The sloping control panel of a laboratory shaker needs a face that covers eight push switches and frames a display. Positions are in mm from a point 0.2 below the middle of the panel recess's top edge.
- Recess: flat, 2 deep, 165.4 wide, 52.4 high in the middle. Its lower edge is bowed to a radius of 260; corner radii are 7 above and 12 below.
- Switches: stems stand 0.5 above the recess floor, in 16 mm holes, at 16.5, 33.5, 50.5 and 67.5 right, 12 and 29 down. They travel 0.3 and click at 1.6 N. The finger should feel 2 to 4 N.
- Display: a clear pane, 68 x 23, lies flush with the floor, centred 39 left and 15 down. A field of 60 x 15 must be visible.
- Spills must not get through, and the face is wiped with 70% ethanol.
- 2,000 are needed a year.

A closed film over the switches keeps liquid out and still lets a finger work them. It is polycarbonate, 0.254 mm thick, so that it bends with little force. The key pads are formed in the hot film; window and outline are routed afterwards. At 165 x 52 mm it has 0.2 mm of play all round in the recess.

Each pad is 14 mm across and raised 0.6 mm, with flanks at 45°. The hollow beneath is also 0.6 mm high and the stem stands 0.5 mm up, so 0.1 mm stays free and the pad does not lean on the switch. In a 16 mm hole, a ring of flat film 1 mm wide remains round the pad. This is too narrow to give much, so it is the pad's thin top that bends as the key goes down: 0.1 mm to reach the stem and 0.3 mm with it, 0.4 mm in all.

The window is 60 x 15 mm. The film overlaps the pane by 4 mm on every side, enough for a continuous bonded seal. Key force with the film in place, and repeated wiping with ethanol, are to be tested.

The part in build123d (millimetres):

```python
"""Overlay. Polycarbonate film with eight embossed key pads."""

import math
from build123d import *

OVERLAY_HALF_W = 82.5
OVERLAY_H = 52
OVERLAY_BOW_R = 260
OVERLAY_T = 0.254
WINDOW_AT = (-39, -15)
WINDOW = (60, 15)
KEY_PITCH = 17
KEY_D = 14
KEY_RISE = 0.6
KEYS = [(16.5 + k * KEY_PITCH, -12 - row * KEY_PITCH) for row in (0, 1) for k in range(4)]


def at(points, z):
    return Locations([(x, y, z) for x, y in points])


def turned(outline):
    """A round piece from its (radius, z) outline."""
    with BuildPart() as p:
        with BuildSketch(Plane.XZ):
            Polygon(*outline, align=None)
        revolve(axis=Axis.Z)
    return p.part


def bowed(half_w, rear, nose, bow_r, rear_r, front_r, splay=0):
    """An outline with a straight back and a bowed front."""
    side = nose + bow_r - math.sqrt(bow_r**2 - half_w**2)
    with BuildSketch() as s:
        with BuildLine():
            Polyline((half_w, side), (half_w - splay, rear), (splay - half_w, rear), (-half_w, side))
            ThreePointArc((-half_w, side), (0, nose), (half_w, side))
        make_face()
        fillet(s.vertices().group_by(Axis.Y)[-1], rear_r)
        fillet(s.vertices().group_by(Axis.Y)[0], front_r)
    return s.sketch


def fascia(grow=0):
    return bowed(OVERLAY_HALF_W + grow, grow, -OVERLAY_H - grow, OVERLAY_BOW_R + grow, 7 + grow, 12 + grow)


def overlay_blank():
    with BuildSketch() as s:
        add(fascia())
        with Locations(WINDOW_AT):
            RectangleRounded(*WINDOW, 3, mode=Mode.SUBTRACT)
    return s.sketch


def key_pad(inset):
    r = KEY_D / 2 - inset
    return turned([(0, 0), (r, 0), (r - KEY_RISE, KEY_RISE), (0, KEY_RISE)])


with BuildPart() as p:
    with BuildSketch():
        add(overlay_blank())
    extrude(amount=OVERLAY_T)
    with at(KEYS, OVERLAY_T):
        add(key_pad(0))
    with Locations(KEYS):
        add(key_pad(0.1), mode=Mode.SUBTRACT)

result = p.part
```
